A wheel motor's lead comes out of the end of its hollow steel axle and bends there each time the suspension moves. Something must keep it off the metal edge.

- Axle: 8 mm bore, end face 15 mm across. A retaining ring must still pass over this end in service.
- Lead: 5 mm round, fixed inside the axle. It turns upward 13 mm beyond the end face.
- Motion: the axle travels 20 mm up and down against the lead's far end.
- Indoors, close to a warm motor.
- 200 a year.

This is a small liner with a soft mouth. Printed nylon suits it: it is tough, it doesn't cut the lead's jacket, and 200 a year don't repay a mould.

The plug is 7.9 mm across for the 8 mm bore, and 6 mm long. Its last millimetre tapers to 7.3 mm, so it starts easily. A 5.6 mm hole leaves 0.3 mm round the lead and a wall of 1.15 mm.

A flange 11 mm across and 1.2 mm thick stops it at the end face and covers the bore's edge. The plug is 0.1 mm loose in the bore, so it is glued in with epoxy; otherwise the moving lead could work it out. The flange stays well inside the 15 mm face, so the retaining ring slips over it. Through the flange the hole opens to 6.8 mm, which gives the lead a sloping edge to bend over.

The model, in CadQuery:

```python
"""Lead bush. Where the lead leaves the axle and bends with the suspension."""

import cadquery as cq

AXLE_BORE = 8


def turned(*profile):
    """Revolves a half section of (diameter, z) corners."""
    return (
        cq.Workplane("XZ")
        .polyline([(d / 2, z) for d, z in profile])
        .close()
        .revolve(360, (0, 0), (0, 1))
    )


outside, bore = AXLE_BORE - 0.1, AXLE_BORE - 2.4
bush = turned(
    (bore, 6),
    (outside - 0.6, 6),
    (outside, 5),
    (outside, 0),
    (AXLE_BORE + 3, 0),
    (AXLE_BORE + 3, -1.2),
    (bore + 1.2, -1.2),
    (bore, 0),
)

result = bush
```
